A pinion turns the deck of a warehouse robot, and fingers must not be drawn in where its teeth meet the ring's. Take the pinion's axis and the top of its steel carrier plate as datum. The pinion is 60 mm over its tips and the ring 486 mm, with 267 mm between centres; the teeth stand from 3 to 27 mm above the plate. Two M4 threads in the plate lie 41 mm either side of the axis, on a line at 67.5 degrees to the line of centres. A sheet cover lies 30 mm above the plate, with a 10 mm hole over each of these threads, through which the 4 mm high head of its cap screw stands. Both gears are greased and turn either way. The yearly number is 500.

Since the gears turn both ways, both nips are dangerous. One block that wraps the pinion's free side and runs into both wedges closes them together.

It starts as a disc of 98 mm. A 66 mm bore clears the pinion's tips by 3 mm, and a 492 mm arc clears the ring's by the same. That is too narrow for a finger, yet the part never has to be set precisely. What remains is a C, 16 mm thick round the back, with a pointed horn in each nip. It is 28 mm high, so it covers the teeth to their top and still stays 2 mm under the cover.

Acetal is right because grease doesn't harm it, and a tooth that touches it by mistake isn't damaged. At 500 a year it is milled from plate; a mould would not pay for so simple a block. Two 4.5 mm holes through its full height take the screws.

CAD program (build123d, mm):

```python
"""Nip guard. Fills both nips between the turn pinion and the slewing ring; drawn about the pinion's axis."""

import math
from build123d import *

TURN_MODULE = 3
SLEW_TEETH = 160
TURN_PINION_TEETH = 18
TURN_PINION_ANGLE, TURN_PINION_RADIUS = -67.5, TURN_MODULE * (SLEW_TEETH + TURN_PINION_TEETH) / 2
NIP_GUARD_D, NIP_GUARD_HIGH, NIP_GAP, NIP_SCREW_X = 98, 28, 3, 41
CLEAR = {3: 3.4, 4: 4.5, 5: 5.5, 6: 6.6, 8: 9, 10: 11}
CUT = Mode.SUBTRACT


def polar(radius, degrees, centre=(0, 0)):
    return centre[0] + radius * math.cos(math.radians(degrees)), centre[1] + radius * math.sin(math.radians(degrees))


def both_sides(x, *rest):
    return [(x, *rest), (-x, *rest)]


def rounds(d, z0, z1, at=((0, 0),), mode=Mode.ADD, on=Plane.XY):
    """Round bosses from z0 to z1 above a plane."""
    with BuildSketch(on.offset(z0)) as sketch:
        with Locations(*at):
            Circle(d / 2)
    extrude(sketch.sketch, z1 - z0, mode=mode)


def holes(d, z0, z1, at=((0, 0),), on=Plane.XY):
    rounds(d, z0, z1, at, CUT, on)


with BuildPart() as guard:
    rounds(NIP_GUARD_D, 0, NIP_GUARD_HIGH)
    holes(TURN_MODULE * (TURN_PINION_TEETH + 2) + 2 * NIP_GAP, 0, NIP_GUARD_HIGH)
    holes(TURN_MODULE * (SLEW_TEETH + 2) + 2 * NIP_GAP, 0, NIP_GUARD_HIGH, [polar(-TURN_PINION_RADIUS, TURN_PINION_ANGLE)])
    holes(CLEAR[4], 0, NIP_GUARD_HIGH, both_sides(NIP_SCREW_X, 0))

result = guard.part
```
